- Joins motor, screw bearings and base in a ball screw stage; 600 a year.
- Datums: centre line (x), base's end face (y, negative toward the motor), mounting face (z); mm. Screw axis: z16.
- Base: M3 at x±25, z6; 2 mm dowels at x±18, z9, standing out 2.5.
- Thrust bearing pair, 15 outside, y−6.5 to −16.5. Only the outer rings may be touched; their faces start at 13 diameter, with the cage 0.3 below.
- Bearing cap: M2.5 on a 13.8 square, facing the motor.
- Coupling, 16 across, y−24.2 to −40.2; its clamp screws need a key from above and below.
- Motor, 28 square, face at y−42.5: pilot 22×2, M2.5 on a 23 square.
- Nut flange, 27 wide and 18 high, runs in; its screw heads stop at y−4.
- Cable support: M2.5 at x−18.5, y−40.25, z16/23; the upper screw earths the cable's screen.
- 3.2 mm cable passes underneath at x−20, and must be gripped to stay above the mounting face.
- Stall thrust: 250 N, either way.

Screw and motor must share one axis, so one piece carries both seats. It is milled from 6061-T6 and black anodised with the bores masked, the dowels' hole and slot, and the thread that earths the cable's screen. The 22 pilot and the 15 bearing seat are bored in line from the motor's side.

The bearing housing is 13 thick. Its seat ends at a shoulder with a 12.5 opening, which touches only the outer ring.

Between housing and motor plate lies a bay 26 wide and 21 long, open above and below for the coupling's key. Two arms, 5.5 x 13, bridge it.

The foot is 56 wide and 5.5 thick. Thrust away from the base tips it about its lower edge at z 1, so the two M3 screws share 250 × 15 / 5 = 750 N, which they bear easily.

One dowel enters a 2.01 hole and the other a slot, which takes up spacing error. A notch 30 wide admits the nut's flange.

The model, in OpenSCAD:

```openscad
// Motor bracket.

$fn = 96;
eps = 0.01;

PITCH = [[2, 0.4], [2.5, 0.45], [3, 0.5], [4, 0.7]];
TAP_DRILL = [[2, 1.6], [2.5, 2.05], [3, 2.5], [4, 3.3]];
CLEAR = [[2, 2.2], [2.5, 2.9], [3, 3.4], [4, 4.5]];
// the drill for a reamed hole; the reamer goes past the pin, and the drill past the reamer
REAM_DRILL = [[2, 1.8], [5, 4.5]];
REAM_PAST = 0.5;
WIDTH = 60;
HEIGHT = 32;
AXIS_Z = 16;
CHAMFER = 1;
CORNER_R = 3;

function grid(dx, dy, nx = 2, ny = 2, x = 0, y = 0) = [
    for (i = [0:nx - 1], j = [0:ny - 1])
        [x + dx * (i - (nx - 1) / 2), y + dy * (j - (ny - 1) / 2)]
];

FLOOR_Z = 5.5;
GROOVE_X = -20;
GROOVE_W = 3;
GROOVE_H = 4;
SHOULDER_Y = -6.5;
THRUST_D = 15;
LEAD_IN = 0.3;
BRACKET_W = 37;
BRACKET_Z = 1;
BRACKET_TOP = 31;
FOOT_W = 56;
FOOT_T = 5.5;
FOOT_TOP = 13;
NOTCH_W = 30;
FOOT_SCREWS = grid(50, 0, 2, 1, y = 6);
DOWEL_D = 2;
DOWEL_OUT = 2.5;
DOWELS = grid(36, 0, 2, 1, y = 9);
// the first slips into a reamed hole in the foot
DOWEL_SLIP_D = DOWEL_D + 0.01;
DOWEL_SLIP_L = DOWEL_OUT + REAM_PAST;
// and the second into a slot
DOWEL_SLOT_W = DOWEL_D + 0.03;
DOWEL_SLOT_L = 2.6;
HOUSING_Y = -4;
CAP_Y = -17;
PLATE_Y = -38;
MOTOR_Y = -42.5;
HOUSING_CHAMFER = 2;
BAY_W = 26;
ARM_Z = 10;
ARM_TOP = 23;
THROAT_D = 12.5;  // the shoulder bears on the outer ring only
CAP_HOLES = grid(13.8, 13.8);
// the plate under the heads of the motor's screws, and the height of their seats
MOTOR_GRIP = 4;
MOTOR_SEAT = 6;
MOTOR_HOLES = grid(23, 23);
PILOT_D = 22;
STAY_THREAD = 5.7;
STAY_Y = (PLATE_Y + MOTOR_Y) / 2;
STAY_SCREWS = grid(0, 7, 1, 2, STAY_Y, 19.5);

function drill_depth(m, thread) = round((thread + 1.5 * lookup(m, PITCH) + 0.05) * 10) / 10;

function span(size, centre = 0) = [centre - size / 2, centre + size / 2];

module tap_blind(m, thread) {
    r = lookup(m, TAP_DRILL) / 2;
    depth = drill_depth(m, thread);
    rotate_extrude()
        polygon([
            [0, -eps], [m / 2, -eps], [m / 2, thread], [r, thread], [r, depth],
            [0, depth + 0.6 * r]  // the drill's point
        ]);
}

module ream_blind(d, depth) {
    r = lookup(round(d), REAM_DRILL) / 2;
    drilled = depth + REAM_PAST;
    rotate_extrude()
        polygon([
            [0, -eps], [d / 2 + LEAD_IN + eps, -eps], [d / 2, LEAD_IN], [d / 2, depth],
            [r, depth], [r, drilled],
            [0, drilled + 0.6 * r]  // the drill's point
        ]);
}

// A rectangle between two values on each axis.
module rect(x, y) {
    translate([x[0], y[0]])
        square([x[1] - x[0], y[1] - y[0]]);
}

// A box between two values on each axis.
module block(x, y, z) {
    translate([x[0], y[0], z[0]])
        cube([x[1] - x[0], y[1] - y[0], z[1] - z[0]]);
}

// A box with rounded upright edges.
module pocket(x, y, z) {
    translate([0, 0, z[0]])
        linear_extrude(z[1] - z[0])
            offset(r = CORNER_R) offset(delta = -CORNER_R)
                rect(x, y);
}

// Cuts the chamfers along Y on both top edges of a block.
module top_chamfers(width, top) {
    for (x = span(width))
        translate([x, eps, top])
            rotate([90, 0, 0])
                cylinder(r = CHAMFER, h = -MOTOR_Y + 2 * eps, $fn = 4);
}

module foot() {
    difference() {
        translate([0, 0, BRACKET_Z])
            linear_extrude(FOOT_TOP - BRACKET_Z)
                offset(r = -CORNER_R) offset(delta = CORNER_R) {
                    rect(span(FOOT_W), [-FOOT_T, 0]);
                    rect(span(BRACKET_W), [MOTOR_Y, 0]);
                }
        top_chamfers(FOOT_W, FOOT_TOP);
    }
}

module upper() {
    difference() {
        translate([0, 0, FOOT_TOP - eps])
            linear_extrude(BRACKET_TOP - FOOT_TOP + eps)
                difference() {
                    rect(span(BRACKET_W), [MOTOR_Y, HOUSING_Y]);
                    for (x = span(BRACKET_W))
                        translate([x, HOUSING_Y])
                            circle(r = HOUSING_CHAMFER, $fn = 4);
                }
        top_chamfers(BRACKET_W, BRACKET_TOP);
    }
}

// pilot and bearing seat, H7 and in line
module bore() {
    translate([0, 0, AXIS_Z])
        rotate([-90, 0, 0])
            rotate_extrude()
                polygon([
                    [0, MOTOR_Y - eps],
                    [PILOT_D / 2, MOTOR_Y - eps],
                    [PILOT_D / 2, PLATE_Y + CORNER_R],
                    [THRUST_D / 2, PLATE_Y + CORNER_R],
                    [THRUST_D / 2, CAP_Y - eps],
                    [THRUST_D / 2 + LEAD_IN + eps, CAP_Y - eps],
                    [THRUST_D / 2, CAP_Y + LEAD_IN],
                    [THRUST_D / 2, SHOULDER_Y],
                    [THROAT_D / 2, SHOULDER_Y],
                    [THROAT_D / 2, 0],
                    [0, 0]
                ]);
}

// Round holes along Y, between two values of y.
module holes(points, d, y, z = 0) {
    translate([0, y[1] + eps, z])
        rotate([90, 0, 0])
            for (p = points)
                translate(p)
                    cylinder(d = d, h = y[1] - y[0] + 2 * eps);
}

module dowel_holes() {
    rotate([90, 0, 0]) {
        for (p = DOWELS)
            translate(p)
                ream_blind(DOWEL_SLIP_D, DOWEL_SLIP_L);
        // the slot takes up the error in the dowels' spacing
        translate([DOWELS[1][0], DOWELS[1][1], -eps])
            linear_extrude(DOWEL_SLIP_L + eps)
                hull()
                    for (x = span(DOWEL_SLOT_L - DOWEL_SLOT_W))
                        translate([x, 0])
                            circle(d = DOWEL_SLOT_W);
    }
}

module stay_holes() {
    for (p = STAY_SCREWS)
        translate([-BRACKET_W / 2, p[0], p[1]])
            rotate([0, 90, 0])
                tap_blind(2.5, STAY_THREAD);
}

difference() {
    union() {
        foot();
        upper();
    }

    for (z = [[0, ARM_Z], [ARM_TOP, HEIGHT]])
        block(span(WIDTH), [PLATE_Y, CAP_Y], z);
    for (z = [[0, BRACKET_Z + MOTOR_SEAT], [BRACKET_TOP - MOTOR_SEAT, HEIGHT]])
        block(span(WIDTH), [MOTOR_Y + MOTOR_GRIP, PLATE_Y + eps], z);

    // bay for the coupling
    pocket(span(BAY_W), [PLATE_Y, CAP_Y], [0, HEIGHT]);
    // the nut's flange runs into this notch
    pocket(span(NOTCH_W), [HOUSING_Y, -HOUSING_Y], [FLOOR_Z, FLOOR_Z + HEIGHT]);
    // groove
    block(span(GROOVE_W, GROOVE_X), [-FOOT_T - CORNER_R, eps], [0, GROOVE_H]);

    bore();
    holes(MOTOR_HOLES, lookup(2.5, CLEAR), [MOTOR_Y, PLATE_Y], AXIS_Z);
    holes(CAP_HOLES, 2.5, [CAP_Y, HOUSING_Y], AXIS_Z);

    holes(FOOT_SCREWS, lookup(3, CLEAR), [-FOOT_T, 0]);
    dowel_holes();
    stay_holes();
}
```
